- The visible skin of a robot's left hand, from the wrist to the roots of the digits. It should look and feel human.
- Origin on the wrist axis, along x. x toward the thumb, z toward the forearm, palm facing -y.
- Forearm end: a rigid oval ring, 51 × 41 mm, at z = 26 to 31.
- Hand core: rigid, starting at z = -17 with about 57 × 33 mm and growing to about 74 × 26 mm near z = -50.
- Between ring and core there is only mechanism. The wrist bends ±35° and its drive has little torque to spare.
- Finger skins, 16.4 mm outside, leave along -z around x = 28, 9.3, -9.3 and -28. The thumb's, 15.8 mm, is centred on (32, -22, -48) and points along (0.49, -0.45, -0.75).
- Must come off for repairs. Handled all day.
- One per robot, 30 a year.

The skin must stretch at every wrist movement, so it is soft silicone, about 10 Shore A, moulded between two halves and a core.

At 35° the surface some 19 mm from the wrist axis moves 19 × 0.61 = 12 mm. The free skin between ring and core is 43 mm long, so it strains about 27%, which silicone this soft takes easily. I keep the wall at 2 mm to spare the drive.

The inside is moulded 0.4 mm smaller all round than the ring and the core. The skin grips both by its own stretch, helped by RTV silicone at its rims, and is peeled off for repair.

The outside flows from an oval wrist to a flatter, squarer knuckle line 78 mm wide, with a separate swelling for the ball of the thumb. Five round openings match the outsides of the digit skins. Those butt against this piece, so a torn finger is replaced alone.

CAD program (CadQuery, mm):

```python
"""Left hand skin."""

import math
import cadquery as cq

POST = 9.5
COLLARS = (14.2, 13.6)
THUMB_ROLL = -35
FINGER_SKIN = 1.1
HAND_SKIN = 2


def graded(rows, step):
    """Rows at even steps, on curves that pass through the given ones and never overshoot them."""
    gaps = [math.hypot(max(math.dist(a[:2], b[:2]), math.dist(a[2:4], b[2:4])), b[4] - a[4]) for a, b in zip(rows, rows[1:])]
    rates = [[(v - u) / h for u, v in zip(a, b)] for a, b, h in zip(rows, rows[1:], gaps)]
    slopes = [rates[0], *([2 * p * q / (p + q) if p * q > 0 else 0 for p, q in zip(a, b)] for a, b in zip(rates, rates[1:])), rates[-1]]
    count, out = max(round(sum(gaps) / step), 5), []
    for i in range(count + 1):
        s, k = i * sum(gaps) / count, 0
        while k < len(gaps) - 1 and s > gaps[k]:
            s, k = s - gaps[k], k + 1
        t, h = s / gaps[k], gaps[k]
        out.append([(1 + 2 * t) * (1 - t) ** 2 * a + t * (1 - t) ** 2 * h * p + t * t * (3 - 2 * t) * b + t * t * (t - 1) * h * q
                    for a, b, p, q in zip(rows[k], rows[k + 1], slopes[k], slopes[k + 1])])
    return out


def level(z, back, front, half, fullness):
    return back, z, front, z, half, fullness


KNUCKLES = {"index": (28, -80, 4), "middle": (9.3, -80, 0), "ring": (-9.3, -78, -3), "little": (-28, -73, -7)}
THUMB_ROOT, THUMB_SPREAD, THUMB_TILT, THUMB_REACH = (9, 0, -12), 33, 27, 48

# Rows: x, z of one edge, x, z of the other, half width in y, fullness.
# Fullness 2 is an ellipse, 6 nearly square.
HAND = [level(31, -27, 27, 22, 2.2), level(10, -26, 26, 19, 2.6), level(-10, -28, 28, 18.5, 2.8), level(-32, -35, 35, 17, 2.8),
        (-38.5, -48, 38.5, -53, 14.5, 3.4),
        (-39, -59, 39, -66, 12.5, 4.5), (-38, -66, 38, -75, 11, 5.5)]
STEP, AROUND = 8, 32
CLOSED = (False, True)  # the ends that the skin covers


def ring(xa, za, xb, zb, half, power):
    middle = cq.Vector((xa + xb) / 2, 0, (za + zb) / 2)
    spots = []
    for k in range(AROUND):
        turn = math.tau * k / AROUND - math.pi
        c, s = math.cos(turn), math.sin(turn)
        size = (abs(c) ** power + abs(s) ** power) ** (-1 / power)
        spots.append(middle + cq.Vector((xb - xa) / 2 * c, half * s, (zb - za) / 2 * c) * size)
    return spots


def sunk(rings, inset):
    """The rings moved inward along the surface's normal; the end rings stay flat."""
    last = len(rings) - 1
    normals = [[(spots[(k + 1) % AROUND] - spots[k - 1]).cross(rings[min(i + 1, last)][k] - rings[max(i - 1, 0)][k]).normalized()
                for k in range(AROUND)] for i, spots in enumerate(rings)]
    outward = -math.copysign(1, normals[last // 2][AROUND // 4].y)
    moved = [[p - n * (outward * inset) for p, n in zip(spots, ways)] for spots, ways in zip(rings, normals)]
    for end, closed in zip((0, last), CLOSED):
        a, b, c, d = rings[end][::AROUND // 4]
        square = (c - a).cross(d - b).normalized()
        lifts = [(q - p).dot(square) for p, q in zip(rings[end], moved[end])]
        moved[end] = [q + square * (closed * sum(lifts) / AROUND - lift) for q, lift in zip(moved[end], lifts)]
    return moved


def palm(inset):
    """The flowing body of the hand, lofted through rings of a right and a left half."""
    rings, half = [ring(*row) for row in graded(HAND, STEP)], AROUND // 2
    if inset:
        rings = sunk(rings, inset)
    sections = [[cq.Edge.makeSpline((2 * r)[k:k + half + 1],
                                    tangents=[(r[(j + 1) % AROUND] - r[j - 1]) * 0.5 for j in (k, k + half)],
                                    parameters=list(range(half + 1)), scale=False) for k in (0, half)] for r in rings]
    return cq.Solid.makeLoft([cq.Wire.assembleEdges(pair) for pair in sections])


def digit_places():
    """Each digit's first joint on the hand: the digit hangs along -z."""
    places = {name: cq.Location((x, 0, z), (0, 1, 0), -splay) for name, (x, z, splay) in KNUCKLES.items()}
    places["thumb"] = (cq.Location(THUMB_ROOT, (0, 1, 0), -THUMB_SPREAD)
                       * cq.Location((0, 0, 0), (1, 0, 0), -THUMB_TILT)
                       * cq.Location((0, 0, -THUMB_REACH), (0, 0, 1), -THUMB_ROLL))
    return places


def thenar(inset):
    """The ball of the thumb."""
    low, high = POST + 1 + inset, THUMB_REACH - 2 - inset
    profile = (
        cq.Sketch()
        .polygon([(0, low), (COLLARS[1] / 2 + 2.6 - inset, low), (15 - inset, THUMB_REACH - 16),
                  (11 - inset, high), (0, high), (0, low)])
        .vertices(">X")
        .fillet(25)
    )
    ball = cq.Workplane("XZ").placeSketch(profile).revolve(360, (0, 0, 0), (0, 1, 0))
    return ball.val().moved(digit_places()["thumb"])


def hand_form(inset=0):
    return cq.Workplane(obj=palm(inset)).union(cq.Workplane(obj=thenar(inset)))


# the fingers' skins are moulded apart and butt against it
skin = hand_form().cut(hand_form(HAND_SKIN))
for name, place in digit_places().items():
    opening = cq.Solid.makeCylinder(COLLARS[name == "thumb"] / 2 + FINGER_SKIN, POST + 6)
    skin = skin.cut(cq.Workplane(obj=opening.moved(place)))

result = skin
```
